This is the middle body of a hollow robot joint. It holds the motor and the front shaft bearing, and clamps the gear's fixed flange. Datum: the joint face to that flange, rearward positive, in mm.

- Gear flange: 80 across, 62 pilot bore, 2.75 deep to a diaphragm that flexes; a 65 × 1 O-ring in its rear face, which seals on the joint face; eight M3 screws on a 72 circle at 22.5° + 45°k, reaching 7.5 in at 3.3 kN each; two 2 mm pins at 11.25° and 191.25°, reaching 3.
- Ahead of the flange, stay inside the gear's 41 bore.
- Shaft seal 35 × 4 from -10.5; bearing 32 × 4 from -5.5, held both ways against 64 N.
- Stator 68 across, from 9 to 16; windings reach 2.8 further forward.
- Rear body at 23: 68 spigot 2 long, four M2.5 screws on a 73 circle at 45° + 90°k, reaching 4.5, a 2 mm pin at 185°, reaching 3.
- The greased gear room must breathe through a 2 mm plug with a 4.4 head, 1.3 high, inside the 80 outline.
- Motor reaction 0.82 N m; up to 18 W of winding heat.
- 1,500 a year.

The bearing seat sets where the gear's cam runs, so it must be true to the 62 mm gear pilot and the stator bore. I turn seat and pilots in one chucking from 6061-T6 bar, which also conducts the winding's heat. The gear pilot is 61.99 mm.

The bearing rests on a 1 mm lip and a snap ring holds it from behind. The stator stops on a 0.8 mm shoulder and is bonded, with a 0.1 mm deep groove for the glue. Four outside grooves, 1.5 mm deep, add cooling surface and still leave 4.4 mm of wall over the stator.

The M3 threads are 8.3 mm deep, so the screws engage 7.5 mm. They pass 1 mm inside the groove floors.

The vent plug sits in a 1.6 mm notch, which hides its head. Its radial hole meets a 1.2 mm hole from the gear room and stays 0.9 mm clear of the motor room. The notch runs 1.2 mm into the first cooling groove. If it ended just behind the plug's head, it would leave a 0.3 mm web, which the groove's chamfer thins to 0.1 mm at the rim, and milling would bend or tear it. The notch is 0.1 mm deeper than the groove, so that its flat floor cuts the groove's round one and doesn't just touch it. Milling, drilling and black anodising follow. Bearing seat, gear pilot, stator bore and pin holes are masked for the anodising: a 0.01 mm film grows each surface by about 0.005 mm, which would take up the pilot's whole 0.01 mm of clearance and tighten the bearing seat as much.

The model, in FreeCAD:

```python
"""Motor housing. +z runs rearward, and the brief's datum, the joint face to the gear flange, lies at z = 19."""

import FreeCAD as App
import Part
from FreeCAD import Vector
from math import copysign, cos, dist, radians, sin

BODY_D = 80
HAT_BACK = 19
MOTOR_END = 42
SNUG = 0.01  # H6/h5, the gear pilot's clearance on the diameter
LEAD_IN, EDGE = 0.4, 0.2  # chamfers
DIAGONALS = (45, 135, 225, 315)
M2, M25, M3 = 2, 2.5, 3
PITCH = {M2: 0.4, M25: 0.45, M3: 0.5}
MOUTH, REAM_STOCK, REAM_RUN_OUT = 0.6, 0.1, 0.6  # a hole's chamfer and a reamer's cut, on the diameter; room under a reamer
PIN_D, PIN_LENGTH, PIN_ANGLE = 2, 6, 5  # clocking pins
PIN_DEPTH = PIN_LENGTH / 2
RING_CIRCLE = 72
MOUNT_ANGLES = [45 * k for k in range(8)]
RING_SCREW_ANGLES = [a + 22.5 for a in MOUNT_ANGLES]
RING_THREAD = 8.3
GEAR_PIN_ANGLES = (11.25, 191.25)
HAT_BORE = 62
SEAT_D = 32
BEARING_W = 4
FRONT_BEARING_Z = 13.5
INPUT_SEAL_D = 35
INPUT_SEAL_W = 4
BORE_RING = (29.7, 33.2, 1.2)  # snap ring SB 32
RING_PLAY = 0.05
STATOR_D = 68
STACK_Z = 28
STACK = 7
MOTOR_Z = STACK_Z + STACK / 2
GROOVES, GROOVE_Z, GROOVE_W, GROOVE_PITCH, GROOVE_D = 4, 24, 2.2, 3, 77
HUB_D, HUB_FRONT, LIP_D, WALL_FRONT, WALL_BACK = 38, 8.5, 30, 17.2, 19.9
STEP_D, STEP_Z, SHOULDER_D = 55, 23.3, 66.4
GLUE_W, GLUE_DEPTH = 4, 0.1
VENT_Z = 21.4
VENT_D = 2
VENT_DEPTH = 9.3
BREATHER_D, BREATHER_AT = 1.2, (0, -29.6)  # leads from the gear room to the vent
NOTCH_W, NOTCH_END, NOTCH_DEPTH, NOTCH_CORNER = 7, 25.2, 1.6, 1.1  # runs into the first cooling groove, 0.1 below its floor
CASE_CIRCLE = 73
CASE_THREAD = 5.3
HOUSING_OUTSIDE = [(HUB_D, HUB_FRONT, LEAD_IN), (HUB_D, WALL_FRONT), (HAT_BORE - SNUG, WALL_FRONT, LEAD_IN),
                   (HAT_BORE - SNUG, HAT_BACK), (BODY_D, HAT_BACK, EDGE), (BODY_D, MOTOR_END, EDGE)]
HOUSING_INSIDE = [(INPUT_SEAL_D, HUB_FRONT, LEAD_IN), (INPUT_SEAL_D, HUB_FRONT + INPUT_SEAL_W),
                  (LIP_D, HUB_FRONT + INPUT_SEAL_W), (LIP_D, FRONT_BEARING_Z), (SEAT_D, FRONT_BEARING_Z),
                  (SEAT_D, WALL_BACK, LEAD_IN), (STEP_D, WALL_BACK), (STEP_D, STEP_Z), (SHOULDER_D, STEP_Z),
                  (SHOULDER_D, STACK_Z), (STATOR_D, STACK_Z), (STATOR_D, MOTOR_END, LEAD_IN)]
COOLING_GROOVES = [(GROOVE_D, BODY_D, GROOVE_Z + k * GROOVE_PITCH, GROOVE_W) for k in range(GROOVES)]
HOUSING_GROOVES = [(SEAT_D, BORE_RING[1], FRONT_BEARING_Z + BEARING_W, BORE_RING[2] + RING_PLAY),
                   (STATOR_D, STATOR_D + 2 * GLUE_DEPTH, MOTOR_Z - GLUE_W / 2, GLUE_W)]
ORIGIN, AXIS = Vector(0, 0, 0), Vector(0, 0, 1)


def polar(r, angle):
    return r * cos(radians(angle)), r * sin(radians(angle))


def on_circle(d, angles):
    return [polar(d / 2, a) for a in angles]


def chamfered(corners):
    """A closed half section as (radius, z) points, with its chamfers cut."""
    points, result = [(c[0] / 2, c[1]) for c in corners], []
    for k, corner in enumerate(corners):
        here = points[k]
        if len(corner) == 2:
            result.append(here)
            continue
        for other in (points[k - 1], points[(k + 1) % len(points)]):
            share = corner[2] / dist(here, other)
            result.append(tuple(a + (b - a) * share for a, b in zip(here, other)))
    return result


def half_section(outside, inside=()):
    points = [Vector(r, 0, z) for r, z in chamfered([*outside, *reversed(inside)])]
    return Part.Face(Part.makePolygon(points + points[:1]))


def band(bore, d, z, width):
    """Half section of a plain ring."""
    return half_section([(d, z), (d, z + width)], [(bore, z), (bore, z + width)])


def holes(part, places, d, z0, z1, mouth=0):
    """Holes from the face at z0 to z1, countersunk at 90 degrees to the diameter mouth."""
    direction = Vector(0, 0, z1 - z0)
    starts = [Vector(x, y, z0) for x, y in places]
    part = part.cut([Part.makeCylinder(d / 2, abs(z1 - z0), p, direction) for p in starts])
    if mouth:
        part = part.cut([Part.makeCone(mouth / 2, d / 2, (mouth - d) / 2, p, direction) for p in starts])
    return part


def tapped_holes(part, places, d, z0, z1):
    """Blind threads from z0 to z1; the core hole runs two pitches further."""
    part = holes(part, places, d, z0, z1, d + LEAD_IN)
    return holes(part, places, d - PITCH[d], z1, z1 + copysign(2 * PITCH[d], z1 - z0))


def pin_holes(part, places, z0, z1):
    """Blind holes, reamed from z0 to z1."""
    part = holes(part, places, PIN_D, z0, z1, PIN_MOUTH)
    return holes(part, places, PIN_D - REAM_STOCK, z1, z1 + copysign(REAM_RUN_OUT, z1 - z0))


RING_SCREWS, GEAR_PINS = on_circle(RING_CIRCLE, RING_SCREW_ANGLES), on_circle(RING_CIRCLE, GEAR_PIN_ANGLES)
CASE_SCREWS = on_circle(CASE_CIRCLE, DIAGONALS)
CASE_PINS = on_circle(CASE_CIRCLE, [180 + PIN_ANGLE])
PIN_MOUTH = PIN_D + MOUTH
VENT, INWARD = Vector(0, NOTCH_DEPTH - BODY_D / 2, VENT_Z), Vector(0, 1, 0)


def vent_notch():
    depth = 2 * NOTCH_DEPTH  # reaches past the outside of the body
    box = Part.makeBox(NOTCH_W, depth, NOTCH_END - WALL_FRONT, Vector(-NOTCH_W / 2, VENT.y - depth, WALL_FRONT))
    return box.makeFillet(NOTCH_CORNER, [e for e in box.Edges if e.BoundBox.YLength > depth / 2])


part = half_section(HOUSING_OUTSIDE, HOUSING_INSIDE).revolve(ORIGIN, AXIS, 360)
for groove in COOLING_GROOVES + HOUSING_GROOVES:
    part = part.cut(band(*groove).revolve(ORIGIN, AXIS, 360))
rims = [e for e in part.Edges if isinstance(e.Curve, Part.Circle) and abs(e.Curve.Radius - BODY_D / 2) < 1e-4]
rims.sort(key=lambda e: e.Curve.Center.z)
part = part.makeChamfer(EDGE, rims[1:-1])
part = tapped_holes(part, RING_SCREWS, M3, HAT_BACK, HAT_BACK + RING_THREAD)
part = pin_holes(part, GEAR_PINS, HAT_BACK, HAT_BACK + PIN_DEPTH)
part = tapped_holes(part, CASE_SCREWS, M25, MOTOR_END, MOTOR_END - CASE_THREAD)
part = pin_holes(part, CASE_PINS, MOTOR_END, MOTOR_END - PIN_DEPTH)
part = part.cut(vent_notch())
part = part.cut(Part.makeCylinder(VENT_D / 2, VENT_DEPTH, VENT, INWARD))
part = part.cut(Part.makeCylinder((VENT_D - REAM_STOCK) / 2, VENT_DEPTH + REAM_RUN_OUT, VENT, INWARD))
part = holes(part, [BREATHER_AT], BREATHER_D, WALL_FRONT, VENT_Z)

result = part.removeSplitter()
Part.show(result)
```
